A scroll pump's spiral walls each carry a PTFE seal strip in a groove along the top. Something under the strip has to press it on the opposite floor.
- Groove: 1.5 mm wide, 2.35 deep. Its centreline is made of quarter circles about the corners of a 2.5 mm square. It starts at (6.25, 1.25) with radius 7.5, gains 2.5 a quarter, and ends after 16.5 quarters. Seen from its open side, it winds anticlockwise on one scroll and clockwise on the other.
- Strip: 1.35 wide, 1.5 thick, ending 0.1 of a quarter before the groove does. It grows about 6 mm in length when warm. Its back is etched, because adhesive doesn't hold on plain PTFE.
- The opposite floor is 0.15 mm above the wall.
- The strip wears and must stay pressed.
- It must not fall out while a scroll is fitted with its groove facing down or sideways.
- Vacuum, gas sometimes damp, about 70 °C.
- Two in each pump, 6,000 a year.

Between the strip and the groove's floor there is 2.35 + 0.15 − 1.5 = 1 mm. Metal springs that small would be awkward to lay along a 690 mm spiral, so I use self-adhesive foam, laser cut from sheet in the finished spiral shape.

At 1.5 mm thick it is squeezed by a third. When new, it keeps touching until the strip has lost 0.5 mm; any lasting set that the foam takes at 70 °C comes off that. The foam is therefore microcellular urethane, which takes little set.

The width is 1.6 mm, 0.1 more than the groove. The foam therefore grips the groove's sides and, being stuck to the strip, holds it in whichever way the scroll faces.

It ends where the strip ends, 0.1 × π/2 × 47.5 = 7.5 mm short of the groove's end along the centreline, which leaves room for the strip's growth. A single cut makes it: half with the adhesive up and half with it down, for the two hands.

CAD program (build123d, mm):

```python
"""Seal backing. Self-adhesive foam, squeezed 33% under the tip seal; it is wider than its groove, and holds the seal in."""

import math
from build123d import *

PITCH = 10
FIRST_R, PHASE = PITCH / 2, 270  # radius and start angle of the innermost quarter turn
SEAL_RUN = (1, 17.4)
FOAM_W = 1.6
FOAM_T = 1.5


def spiral(start, end, side=0, phase=PHASE):
    """Start, middle and end of each arc of the spiral; side moves it outward."""
    arcs = []
    for k in range(int(start), math.ceil(end)):
        centre = Vector(-PITCH / 8, PITCH / 8).rotate(Axis.Z, phase + 90 * k)
        a, b = max(k, start), min(k + 1, end)
        arcs.append([centre + Vector(FIRST_R + k * PITCH / 4 + side, 0).rotate(Axis.Z, phase + 90 * t) for t in (a, (a + b) / 2, b)])
    return arcs


def band(start, end, width, phase=PHASE):
    """A strip along the spiral, with round ends."""
    outer, inner = spiral(start, end, width / 2, phase), spiral(start, end, -width / 2, phase)
    with BuildSketch() as strip:
        with BuildLine():
            for arc in outer + inner:
                ThreePointArc(*arc)
            for a, b in ((outer[-1][2], inner[-1][2]), (inner[0][0], outer[0][0])):
                ThreePointArc(a, (a + b) / 2 + (a - b).rotate(Axis.Z, 90) / 2, b)
        make_face()
    return strip.sketch


width = FOAM_W
thickness = FOAM_T

with BuildPart() as seal:
    extrude(band(*SEAL_RUN, width), amount=thickness, dir=(0, 0, 1))

result = seal.part
```
